Needed: the large wheel of a first reduction stage in a robot's upper arm, between a servo motor's pinion and a hollow drive shaft. Positions in mm along the shaft, from the outer face of its bearing.

- Shaft: 35.01 diameter, ends at 26, key 6 × 6 × 16 centred at 14. The wheel must slide on and off by hand.
- It bears on the bearing's inner ring at 0.
- A separate ring with a 51 mm hole surrounds the shaft from 0 to 5; the wheel must reach through it.
- Pinion: 19 teeth, module 1.25, 20°, shift +0.3, from 17 to 27; centre distance 111.875.
- A 44 mm bronze thrust washer runs on the wheel's outer face, at 26.5.
- Peak torque 61 N m, reversing, up to 360 rpm, in oil.
- One per robot, 400 a year.

The centre distance gives 2 × 111.875/1.25 − 19 = 160 teeth, with a shift of −0.3 to match the pinion. The tooth force is only 61/0.1 = 610 N, so a face of 9 mm is enough, and it stays within the pinion's 10 mm.

The hub has two steps. Its first 6 mm are 43 mm across and pass through the ring with 4 mm to spare all round. Behind that it grows to 56 mm, which gives the keyway a thicker wall. The bore of 35.04 mm slides on the shaft, and the key carries the torque.

The disc is as thick as the teeth, with no turned web. Six holes of 40 mm take out 6 × π/4 × 4² × 0.9 × 7.85 = 530 g and leave a rim of 14 mm under the teeth.

The wheel is turned from 16MnCr5, the keyway broached and the teeth hobbed. Case-hardening then makes them last against the faster pinion. The bore, the keyway and the 43 mm step are masked from the carbon: at the keyway's corners that step is only 1 mm thick, and would turn brittle. The bore is ground to 35.04 mm last, because hardening can move it by as much as its 0.03 mm of play.

The model, in FreeCAD:

```python
"""Tilt input gear. Z runs along the shaft; the bearing's outer face, the brief's 0, lies at z = 282 (POT_FLOOR)."""

import math
import FreeCAD as App
import Part
from FreeCAD import Vector

PLAY = 0.03
SNUG = 0.01
POT_FLOOR = 282
OUTER_SHAFT_D = 35 + SNUG
LEAD_IN = 0.5

# Involute spur teeth from z0 to z1, the first one on +X
module, count, shift = 1.25, 160, -0.3
z0, z1 = 299.5, 308.5
pressure = math.radians(20)
backlash = 0.05
pitch_d = module * count
tip = pitch_d / 2 + module * (1 + shift)
root = tip - 2.25 * module
thinner = backlash - 2 * shift * module * math.tan(pressure)

# 6x6x16 key
key_width, key_height, key_depth = 6, 6, 3.5
keyway_top = OUTER_SHAFT_D / 2 + key_height - key_depth + 0.3


def polar(r, angle, z=0):
    return Vector(r * math.cos(math.radians(angle)), r * math.sin(math.radians(angle)), z)


def involute(angle):
    return math.tan(angle) - angle


def half_gap(r):
    """Half the angle, in radians, between two teeth at radius r; thinner comes off each tooth at the pitch circle."""
    base = pitch_d / 2 * math.cos(pressure)
    return math.pi / 2 / count + thinner / pitch_d - involute(pressure) + involute(math.acos(min(1, base / r)))


def revolved(section):
    points = [Vector(r, 0, z) for r, z in section]
    face = Part.Face(Part.makePolygon(points + points[:1]))
    return face.revolve(Vector(0, 0, 0), Vector(0, 0, 1), 360)


def hob():
    """The gaps between the teeth."""
    middle = 180 / count
    bottom = z0 - 1
    radii = [root, (root + tip + 0.1) / 2, tip + 0.1]
    right, left = [
        [polar(r, middle + side * math.degrees(half_gap(r)), bottom) for r in radii]
        for side in (-1, 1)
    ]
    beyond = polar(tip + module, middle, bottom)
    outline = Part.Wire([
        Part.Arc(*right).toShape(),
        Part.LineSegment(right[-1], beyond).toShape(),
        Part.LineSegment(beyond, left[-1]).toShape(),
        Part.Arc(*left[::-1]).toShape(),
        Part.LineSegment(left[0], right[0]).toShape(),
    ])
    gap = Part.Face(outline).extrude(Vector(0, 0, z1 - z0 + 2))
    return [gap.rotated(Vector(0, 0, 0), Vector(0, 0, 1), 360 * k / count) for k in range(count)]


# The half section (r, z), with a lead-in chamfer on each square outer corner
bore = (OUTER_SHAFT_D + PLAY) / 2
nose, hub = 43 / 2, 56 / 2
shoulder = POT_FLOOR + 6
section = [
    (bore + LEAD_IN, POT_FLOOR),
    (nose - LEAD_IN, POT_FLOOR),
    (nose, POT_FLOOR + LEAD_IN),
    (nose, shoulder),
    (hub - LEAD_IN, shoulder),
    (hub, shoulder + LEAD_IN),
    (hub, z0),
    (tip - LEAD_IN, z0),
    (tip, z0 + LEAD_IN),
    (tip, z1 - LEAD_IN),
    (tip - LEAD_IN, z1),
    (bore + LEAD_IN, z1),
    (bore, z1 - LEAD_IN),
    (bore, POT_FLOOR + LEAD_IN),
]

# Turned by half a tooth, so that the seams fall in a gap and in the keyway
piece = revolved(section).rotated(Vector(0, 0, 0), Vector(0, 0, 1), 180 / count)

holes = [
    Part.makeCylinder(40 / 2, z1 - z0 + 2, polar(128 / 2, 30 + 60 * k, z0 - 1))
    for k in range(6)
]
piece = piece.cut(holes)

keyway = Part.makeBox(keyway_top, key_width, z1 - POT_FLOOR + 2, Vector(0, -key_width / 2, POT_FLOOR - 1))
piece = piece.cut(keyway)

result = piece.cut(hob())
Part.show(result)
```
